A hollow shaft in a robot's forearm is driven at its rear end, and we need the larger gear of that stage. The shaft is 25 mm in diameter and has a 5 × 16 mm parallel key.

Take the outer face of the shaft's 6005 bearing as zero. The gear sits between that bearing and a circlip at 28 mm. On the bearing side it may touch only the inner ring, which is 32 mm across.

The pinion has 25 teeth of module 1.5. Its axis is 90 mm away, and its teeth run from 12 to 29 mm. The housing leaves a radius of 77 mm round the shaft.

Peak torque on the shaft is 33 N m, in both directions. The room is filled with grease. 300 a year.

At 90 mm and module 1.5 the two gears need 120 teeth together, so this one has 95. Its tips reach 72.75 mm, about 4 mm inside the housing.

At peak the teeth carry 33 / 0.071 = 465 N, which is little for a 15 mm face. The pinion's teeth are 1 mm longer at each side, so the mesh stays full if the gears sit slightly apart. Reversing loads and long running still call for a hard surface: 16MnCr5, turned, hobbed and case hardened, with the bore ground afterwards.

The hub takes up the rest of the 28 mm, so bearing and circlip hold the gear endways. Its last millimetre narrows to 31.8 mm and touches only the inner ring. The hub is 44 mm across, which gives an M5 set screw 9.5 mm of wall to grip. The screw stands a quarter turn from the keyway and takes out the key's play.

The part in CadQuery (millimetres):

```python
"""J5 wheel. z = 0 is its toothed end, at the circlip (28 mm in the brief); z runs toward the bearing, whose face is at z = 28."""

import math
import cadquery as cq

BACKLASH = 0.06  # off each tooth
KEY_W, KEY_HUB = 5, 2.3  # DIN 6885: width, depth in hub


def polar(r, angle):
    return r * math.cos(math.radians(angle)), r * math.sin(math.radians(angle))


def half_tooth(module, teeth, r):
    """Half the angle that an involute tooth of 20 degrees takes at radius r."""
    pitch_r, alpha = module * teeth / 2, math.radians(20)
    roll = math.acos(min(1, pitch_r * math.cos(alpha) / r))
    return (math.pi * module / 2 - BACKLASH) / (2 * pitch_r) + math.tan(alpha) - alpha - math.tan(roll) + roll


def tooth_gaps(module, teeth, width):
    """What the hob takes from the blank: a ring with the toothed outline as its hole. A tooth stands on +x."""
    pitch_r = module * teeth / 2
    radii = (pitch_r - 1.25 * module, pitch_r, pitch_r + 1.1 * module)

    def flank(k, side):
        return [polar(r, k * 360 / teeth + side * math.degrees(half_tooth(module, teeth, r))) for r in radii]

    ring = cq.Workplane("XY").circle(pitch_r + 2 * module).moveTo(*flank(0, -1)[0])
    for k in range(teeth):
        rise, fall = flank(k, -1), flank(k, 1)[::-1]
        ring = (
            ring.threePointArc(rise[1], rise[2])
            .lineTo(*fall[0])
            .threePointArc(fall[1], fall[2])
            .lineTo(*flank(k + 1, -1)[0])
        )
    return ring.close().extrude(width)


def tip_radius(module, teeth):
    return module * (teeth + 2) / 2


def lead_in(bore, z0, z1, c=0.5):
    """A through bore with a chamfer at each end."""
    return (bore / 2 + c, z0), (bore / 2, z0 + c), (bore / 2, z1 - c), (bore / 2 + c, z1)


WRIST_MODULE, WHEEL_FACE = 1.5, 15  # J4 and J5 input stages
J5_WHEEL_TEETH = 95
TUBE_D = 25
WHEEL_HUB = 13
HUB_D = 44

r, top = tip_radius(WRIST_MODULE, J5_WHEEL_TEETH), WHEEL_FACE + WHEEL_HUB
nose = TUBE_D / 2 + 3.4
outside = [(r, 0), (r, WHEEL_FACE), (HUB_D / 2, WHEEL_FACE), (HUB_D / 2, top - 1), (nose, top - 1), (nose, top)]
inside = lead_in(TUBE_D, 0, top)

gear = cq.Workplane("XZ").polyline([*outside, *inside[::-1]]).close().revolve(360, (0, 0, 0), (0, 1, 0))

# set screw, M5: radial, a quarter turn from the key
set_screw = (
    cq.Workplane("XZ", origin=(0, HUB_D / 2, WHEEL_FACE + 6))
    .circle(5 / 2)
    .extrude((HUB_D - TUBE_D) / 2 + 1.5)
)

# keyway on the +x side
groove = cq.Workplane("XY").box(TUBE_D / 2 + KEY_HUB, KEY_W, top, centered=(False, True, False))

result = gear.cut(set_screw).cut(groove).cut(tooth_gaps(WRIST_MODULE, J5_WHEEL_TEETH, WHEEL_FACE))
```
